A small flat battery hangs under a circuit board in a toy aircraft, and this part fixes one to the other.

- The board's underside is flat and free of components over the battery's flat top.
- That top is 14.2 mm long and 11 mm wide; beyond it the pouch's edges round off.
- The gap between the two faces is 2.0 mm once the housing is closed. The housing's floor supports the battery from below.
- The battery weighs 3.1 g. In a 1 m fall, stopped within 2 mm, it pulls with about 15 N.

The pouch must not be dented, and its thickness varies a little from one to the next. Assembly is by hand, 200,000 a year, between 5 and 40 °C.

The part has to hold a soft pouch without a hard edge and take up its varying thickness. Foam with adhesive on both faces does both, with no clip or glue to cure. It is cut from sheet on a steel-rule die, a cheap tool for a plain outline.

I make it 13 × 11 mm, which uses the full flat width and stays about 0.6 mm inside each end. The 15 N pull spreads over 142 mm², or 0.11 MPa; the adhesive's hold at that load is to be tested.

The foam is 3 mm thick when free. The closed housing squeezes it to 2 mm, so it keeps pressing the battery onto the floor even when the pouch is slightly thin. Corners have a 1 mm radius, so they are less apt to lift in handling.

CAD program (build123d, mm):

```python
"""Cell pad."""

from build123d import *

PAD_L = 13
PAD_W = 11
PAD_T = 3
PAD_R = 1

with BuildPart() as pad:
    with BuildSketch():
        RectangleRounded(PAD_L, PAD_W, PAD_R)
    extrude(amount=PAD_T)

result = pad.part
```
